- **Needed:** 120 a year, for a tilting machine table.
- **Job:** toothed segment fixed to the table's swinging body. A worm below drives it through 90 degrees.
- **Datum:** tilt axis, and the worm's mid-plane across it.
- **Worm:** hardened, single start, right-hand, normal module 3, 20 degree pressure angle, 36 mm pitch diameter, 50 mm long, 99.28 mm below the axis. One turn must give 1/54 of a circle.
- **Swinging body, when level:** a side face 25 mm from the mid-plane. Its notch has a wall 37 mm behind the axis and an underside 45 mm below it, with the corner between them bevelled 10 mm. The notch's top is 48 mm above the axis. The side face has two M10 tapped holes 53 mm behind the axis, one 10 mm above it and one 26 mm below, and a 10 mm dowel hole between them, 8 mm below the axis. The rear goes down as it tilts.
- **Oil cover:** top 76 mm below the axis, with a slot 31 mm wide and 84 mm long, centred on the mid-plane, for the segment to pass through.
- **Load:** 780 Nm about the tilt axis, either way.
- **Lubrication:** oil bath at the worm.

At a pitch radius of 81.3 mm, 780 Nm means 9.6 kN on the teeth. They slide on hardened steel, so the segment is aluminium bronze CuAl10. It is milled from plate, which wastes less than turning a full wheel.

The teeth are 30 mm wide, leaving 0.5 mm on each side of the cover's slot. They are throated to wrap the worm, for line contact. The segment spans 150 degrees: 90 for the travel and 30 beyond each end, so the whole 50 mm worm stays covered.

Towards the body the hub is 10 mm thicker, to reach its side face. That step stops at 72 mm radius, 4 mm above the cover, so only the toothed part enters the slot.

The inside follows the body's two notch faces. Its 9 mm corner radius clears the 10 mm bevel. Two M10 screws hold the segment, and a 10 mm dowel between them fixes its position.

CAD program (build123d, mm):

```python
"""Tilt sector. The z axis is the tilt axis, and z = 0 is the teeth's face away from the swinging body:
the worm's mid-plane is at z = 15, the body's side face at z = 40. With the table level, +y is up and -x is to the rear.
BELLY, NOTCH_X and the places of screws and dowel are measured in the table, where the tilt axis is at PIVOT_X, PIVOT_Z."""

from math import acos, asin, atan2, cos, degrees, hypot, pi, radians, sin, sqrt, tan
from typing import NamedTuple
from build123d import *

UP = (0, 0, 1)
STANDING = (Align.CENTER, Align.CENTER, Align.MIN)
PITCH = {3: 0.5, 5: 0.8, 6: 1, 8: 1.25, 10: 1.5, 12: 1.75, 16: 2, 20: 2.5}  # ISO 261, coarse


class Holes(NamedTuple):
    """Like holes: mouths, direction, size and depth; fit is drill, ream or tap; sink is a counterbore, cone a countersink."""
    name: str
    places: list
    along: tuple
    d: float
    depth: float
    fit: str = "drill"
    through: bool = False
    sink: tuple = ()
    cone: float = 0
    fine: float = 0
    pitch = property(lambda h: h.fine or PITCH.get(h.d, 0))


class Gearing(NamedTuple):
    """A right-hand worm and its wheel: normal module, 20 degrees pressure angle; throat is the depth of the rim's hollow, if it has one."""
    module: float
    starts: int
    teeth: int
    worm_d: float
    worm_length: float
    width: float
    backlash: float
    throat: float = 0.6
    helix = property(lambda g: degrees(asin(g.starts * g.module / g.worm_d)))
    pitch = property(lambda g: pi * g.module / cos(radians(g.helix)))
    lead = property(lambda g: g.starts * g.pitch)
    radius = property(lambda g: g.teeth * g.pitch / (2 * pi))
    rim = property(lambda g: g.radius + g.module + g.throat)
    centres = property(lambda g: g.radius + g.worm_d / 2)
    worm_tip_d = property(lambda g: g.worm_d + 2 * g.module)
    worm_root_d = property(lambda g: g.worm_d - 2.5 * g.module)

    def root(g, z):
        """Radius of the wheel's root, z from its middle."""
        return g.centres - sqrt((g.worm_d / 2 + 1.25 * g.module) ** 2 - z ** 2)


def polar(r, angle, *z):
    return (r * cos(radians(angle)), r * sin(radians(angle)), *z)


TILT = Gearing(module=3, starts=1, teeth=54, worm_d=36, worm_length=50, width=30, backlash=0.12, throat=1.5)
BELLY = 85
PIVOT_X, PIVOT_Z = -115, 130
SECTOR_HUB_R, SECTOR_T = 72, TILT.width + 10  # the hub leaves room for the cover's wall
NOTCH_X = -152
SECTOR_ENDS = (150, 300)
SECTOR_FILLET = 9
SECTOR_X, SECTOR_SCREW_ZS, SECTOR_DOWEL_Z = -168, (104, 140), 122
SECTOR_HOLES = [Holes("Screws", [(SECTOR_X - PIVOT_X, z - PIVOT_Z, 0) for z in SECTOR_SCREW_ZS], UP, 11, SECTOR_T, through=True),
                Holes("Dowel", [(SECTOR_X - PIVOT_X, SECTOR_DOWEL_Z - PIVOT_Z, 0)], UP, 10, SECTOR_T, "ream", True)]


def drill(*groups):
    for h in groups:
        with Locations(*[Plane(p, z_dir=h.along) for p in h.places]):
            Cylinder(h.d / 2, h.depth, align=STANDING, mode=Mode.SUBTRACT)
            if h.fit == "tap" and not h.through:
                Cylinder((h.d - h.pitch) / 2, h.depth + 3 * h.pitch, align=STANDING, mode=Mode.SUBTRACT)
            if h.sink:
                Cylinder(h.sink[0] / 2, h.sink[1], align=STANDING, mode=Mode.SUBTRACT)
            if h.cone:
                Cone(h.cone / 2, 0, h.cone / 2, align=STANDING, mode=Mode.SUBTRACT)


def arc_band(inner, outer, start, end):
    with BuildSketch(mode=Mode.PRIVATE) as shape:
        with BuildLine():
            a, b = (CenterArc((0, 0), r, start, end - start) for r in (outer, inner))
            Line(a @ 0, b @ 0)
            Line(a @ 1, b @ 1)
        make_face()
    return shape.sketch


def flank(g, r, z, side):
    """The point at radius r and height z that the worm's thread leaves on one side of a gap, as it rolls through."""
    def swept(a):
        w = g.centres - r * cos(a)
        thread = g.lead * atan2(z, w) / (2 * pi) + side * (g.pitch / 4 + g.backlash / 2 - (hypot(w, z) - g.worm_d / 2) * tan(radians(20)))
        return side * (a - (r * sin(a) - thread) / g.radius)
    reach = acos(g.root(z) / r)
    return polar(r, side * degrees(max(swept(reach * k / 60) for k in range(-60, 61))), z)


def tooth_gap(g, z):
    """Section of the gap between two teeth, z from the wheel's middle, where it is an involute."""
    radii = [g.root(z) + (g.rim + 0.3 - g.root(z)) * (k / 6) ** 1.5 for k in range(7)]
    a, b = (Edge.make_spline([flank(g, r, z, side) for r in radii], parameters=list(range(7))) for side in (-1, 1))
    return Wire([a, Edge.make_line(a @ 1, b @ 1), b, Edge.make_line(b @ 0, a @ 0)])


def toothed(g):
    """The throated wheel of a gearing, from z = 0, with a tooth on +x halfway up. Its teeth wrap the worm and touch it along lines."""
    sections = [tooth_gap(g, k * (g.width + 1) / 8) for k in range(-4, 5)]
    with BuildPart(mode=Mode.PRIVATE) as wheel:
        with BuildSketch(Plane.XZ):
            Rectangle(g.rim, g.width, align=Align.MIN)
            with Locations((g.centres, g.width / 2)):
                Circle(g.worm_d / 2 - g.module, mode=Mode.SUBTRACT)
        revolve(axis=Axis.Z)
        with PolarLocations(0, g.teeth, 180 / g.teeth):
            add(Pos(Z=g.width / 2) * Solid.make_loft(sections), mode=Mode.SUBTRACT)
    return wheel.part


def sector_outline(radius):
    with BuildSketch(mode=Mode.PRIVATE) as outline:
        add(arc_band(20, radius, *SECTOR_ENDS))
        with Locations((NOTCH_X - PIVOT_X, BELLY - PIVOT_Z)):  # it wraps the housing's corner
            RectangleRounded(2 * radius, 2 * radius, SECTOR_FILLET, align=Align.MIN, mode=Mode.SUBTRACT)
    return outline.sketch


with BuildPart() as sector:
    add(toothed(TILT))
    extrude(sector_outline(TILT.rim + 1), 2 * TILT.width, both=True, mode=Mode.INTERSECT)
    extrude(sector_outline(SECTOR_HUB_R), SECTOR_T, dir=UP)
    drill(*SECTOR_HOLES)

result = sector.part
```
